- Closes the underside of a glue dispenser's base and carries about 2 kg of electrics, which a rear fan cools.
- Datum: underside; x from the middle, y to the rear.
- Side walls: inner faces at x ±248.5; M3 screws 12 up, at y −200, −16, 240.
- Rear cover at y 275: M3 screws 12 up, at x 0 and ±190.
- Front lip: inner face at y −278.5. From 10 up, the front leans back by 25°.
- Four feet with M8 studs at x ±221, y −235 and 255, screwed into frames above.
- Power supply at (135, 70): M4 at ±25, ±75, from below, at most 4 deep.
- Three drivers at x −168, y −80, 45, 170: M4 at ±56 along y.
- Controller at (0, 30): M4 at ±45, ±76.
- Circuit board at (−20, −118), 8 above the underside: M3 at 0 and ±65, ±52.
- Earth bar at (145, 200): M4 at ±34 along x. Earth stud: M4 at (124, 229).
- 60 a year.

The electrics need a floor that can be wired on the bench and then raised into the base. A laser-cut tray of 1.52 mm DC01 steel does that, with four rims folded up, edges brushed and powder coat.

The side and rear rims stand 20 mm high to take pressed-in M3 nuts 12 mm up. The front rim is only 9 mm high and backs the lip. The side rims' front corners are cut off at a slant, clear of the leaning front. Each side rim stands 0.5 mm in from its wall, which makes the tray 495.96 mm wide. A tray exactly as wide as the space between the side walls, 496.96 mm, would not go in: powder coat of some 0.08 mm a face, on both sides of the tray and on both walls, would make it about 0.32 mm too wide. As it is, about 0.34 mm stays free at each side after coating.

Drivers, controller and earth bar screw into pressed-in M4 nuts, so nobody has to hold a nut below. The supply has plain holes. An M4 x 5 screw through 1.52 mm of sheet enters it by 3.5 mm, inside the 4 mm limit.

Twelve slots of 60 x 4 mm let in the fan's air, about 2,800 mm² in all. The foot studs pass through plain 9 mm holes, so the feet clamp the sheet to the frames and the frames' load does not bend it.

The part in CadQuery (millimetres):

```python
"""Bottom tray. Heights count from the bench, 20 below the tray's underside."""

import cadquery as cq

SHEET, BEND_R = 1.52, 1.5
CORNER = SHEET + BEND_R  # outside radius of a bend
SETBACK = CORNER + 0.5  # where two flanges meet, each ends clear of the other's bend
EDGE_BREAK = 0.3  # where a hand meets a cut edge: brushed on sheet, chamfered on the mill
CLEAR = {3: 3.4, 4: 4.5, 5: 5.5, 6: 6.6, 8: 9}
CLINCH_HOLE = {3: 4.2, 4: 5.4}
BASE_W, BASE_FRONT, BASE_BACK = 500, -280, 275
FOOT_H = 20
FLOOR = FOOT_H + SHEET
FRAME_X = 221
FEET_Y = (-235, 255)
TRAY_FLANGE, TRAY_LIP, TRAY_SCREW_Z, TRAY_SCREWS_Y, REAR_SCREWS_X = 20, 9, 32, (-200, -16, 240), (-190, 0, 190)
VENTS, VENT_PITCH, VENT, VENT_AT = 12, 10, (60, 4), (140, -150)  # air inlet in the tray
TRAY_GAP = 0.5  # from each side wall, so that the coated tray goes in
TRAY_EARTH = (124, 229)
EARTH_BAR_AT, EARTH_BAR_HOLES = (145, 200), [(-34, 0), (34, 0)]
SUPPLY_AT, SUPPLY_HOLES = (135, 70), [(x, y) for x in (-25, 25) for y in (-75, 75)]  # electrics on the tray
DRIVERS_AT, DRIVER_HOLES = [(-168, y) for y in (-80, 45, 170)], [(0, -56), (0, 56)]
CONTROLLER_AT, CONTROLLER_HOLES = (0, 30), [(x, y) for x in (-45, 45) for y in (-76, 76)]
BOARD_AT = (-20, -118)
BOARD_HOLES = [(x, y) for x in (-65, 0, 65) for y in (-52, 52)]
SIDES = (-1, 1)


def folded(workplane, left, left_rim, right, right_rim):
    """The section of a sheet with a flange bent up at each end, by its outside faces."""
    return (
        workplane.moveTo(left, left_rim)
        .lineTo(left, FOOT_H + CORNER)
        .tangentArcPoint((CORNER, -CORNER))
        .lineTo(right - CORNER, FOOT_H)
        .tangentArcPoint((CORNER, CORNER))
        .lineTo(right, right_rim)
        .lineTo(right - SHEET, right_rim)
        .lineTo(right - SHEET, FOOT_H + CORNER)
        .tangentArcPoint((-BEND_R, -BEND_R))
        .lineTo(left + CORNER, FLOOR)
        .tangentArcPoint((-BEND_R, BEND_R))
        .lineTo(left + SHEET, left_rim)
        .close()
    )


def spread(centres, holes):
    return [(x + a, y + b) for x, y in centres for a, b in holes]


def on_rim(edge):
    """True for the edges round both faces of the sheet, not for those across its thickness or along a bend."""
    across = abs(edge.Length() - SHEET) < 0.001
    along_bend = edge.Length() > 100 and edge.Center().z < FOOT_H + SETBACK
    return not across and not along_bend


UNIT_HOLES = spread(DRIVERS_AT, DRIVER_HOLES) + spread([CONTROLLER_AT], CONTROLLER_HOLES) + spread([EARTH_BAR_AT], EARTH_BAR_HOLES)

half, rim, front = BASE_W / 2 - SHEET - TRAY_GAP, FOOT_H + TRAY_FLANGE, BASE_FRONT + SHEET  # its front rim backs the console's lip

front_and_back = folded(cq.Workplane("YZ"), front, FOOT_H + TRAY_LIP, BASE_BACK, rim).extrude(half - SETBACK, both=True)
sides = folded(cq.Workplane("XZ", origin=(0, BASE_BACK - SETBACK, 0)), -half, rim, half, rim).extrude(BASE_BACK - front - 2 * SETBACK)
flange_corners = (
    cq.Workplane("YZ")
    .polyline([(front + CORNER, rim - 8), (front + CORNER + 5, rim), (front + CORNER, rim)])
    .close()
    .extrude(half, both=True)
)
vents = cq.Workplane("XY", origin=(*VENT_AT, 0)).rarray(VENT_PITCH, 1, VENTS, 1).slot2D(*VENT, 90).extrude(FLOOR)

tray = front_and_back.union(sides).cut(flange_corners).cut(vents)
tray = tray.edges().filter(on_rim).chamfer(EDGE_BREAK)

# round holes stay as cut
side_screws = (
    cq.Workplane("YZ")
    .pushPoints([(y, TRAY_SCREW_Z) for y in TRAY_SCREWS_Y])
    .circle(CLINCH_HOLE[3] / 2)
    .extrude(half, both=True)
)
rear_screws = (
    cq.Workplane("XZ", origin=(0, BASE_BACK, 0))
    .pushPoints([(x, TRAY_SCREW_Z) for x in REAR_SCREWS_X])
    .circle(CLINCH_HOLE[3] / 2)
    .extrude(SHEET)
)
tray = tray.cut(side_screws).cut(rear_screws)

for points, d in (
    ([(s * FRAME_X, y) for s in SIDES for y in FEET_Y], CLEAR[8]),
    ([TRAY_EARTH], 4),
    (spread([SUPPLY_AT], SUPPLY_HOLES), CLEAR[4]),
    (UNIT_HOLES, CLINCH_HOLE[4]),
    (spread([BOARD_AT], BOARD_HOLES), CLINCH_HOLE[3]),
):
    tray = tray.cut(cq.Workplane("XY").pushPoints(points).circle(d / 2).extrude(FLOOR))

result = tray
```
